The front housing of an impact crusher needs a wall low down, between the base and the slope that leads up to the feed lip. It closes the chamber and backs two wear liners, which are hit by stones coming off the rotor at up to 35 m/s.

Heights are from the top face of the housing's bottom flange, on which the wall stands upright. The side walls are 1480 mm apart inside. At 162 mm, measured on the outer face, a 20 mm plate carries on upward, leaning 45° into the chamber. Outer and inner faces should both meet without a step, and the corner must be dust-tight.

The liners lie against the inner face. Their M20 bolts pass through 60 mm up, at 126 and 594 mm to each side of the middle. Each is tightened to 410 N m, and its nut's collar, 37 mm wide, sits on the outer face. The housing is a welded structure that stands outdoors. Annual quantity: 100.

This is a flat S355 plate, 1480 mm wide and 20 mm thick, laser-cut with its four bolt holes and welded in on all sides.

The top edge is the only part that needs thought. The next plate turns away by 45°, so each of the two takes half the angle, and I bevel this edge by 22.5°. With both plates 20 mm thick, their faces then meet inside and out. The outer face is 162 mm high and the inner one 8.3 mm less. A square edge would leave an open wedge along the whole 1480 mm for the weld to fill.

The holes are 22 mm, which gives M20 bolts 2 mm to find their liners in a welded housing. At 410 N m a bolt pulls about 410 / (0.2 x 0.02) = 102 kN. Under a 37 mm collar that is about 147 MPa, well below what S355 bears.

CAD program (OpenSCAD, mm):

```openscad
// Lower wall, drawn flat: y runs up the wall and is 660 at the flange's top face,
// z = 0 is the inner face and z = 20 the outer one.

$fn = 96;

WALL = 20;
WALL_IN = 740;
AXIS_Z = 645;
CLEAR_20 = 22;
FLANGE_T = 15;
DECK = AXIS_Z + FLANGE_T;
KNEE_Z = 822;
KNEE_ANGLE = 45;
MITRE = WALL * tan(KNEE_ANGLE / 2);
WIDE_LINER_X = [-360, 360];
WIDE_BOLT_X = [-234, 234];
rows = [720];
eps = 0.01;

// The wall's section, mitred at the knee, along its full width.
module blank() {
    rotate([90, 0, 90])
        linear_extrude(height = 2 * WALL_IN, center = true)
            polygon([
                [DECK, 0],
                [KNEE_Z - MITRE, 0],
                [KNEE_Z, WALL],
                [DECK, WALL]
            ]);
}

module wide_bolts(rows, d) {
    for (x = WIDE_LINER_X, u = WIDE_BOLT_X, v = rows)
        translate([x + u, v, -eps])
            cylinder(d = d, h = WALL + 2 * eps);
}

difference() {
    blank();
    wide_bolts(rows, CLEAR_20);
}
```
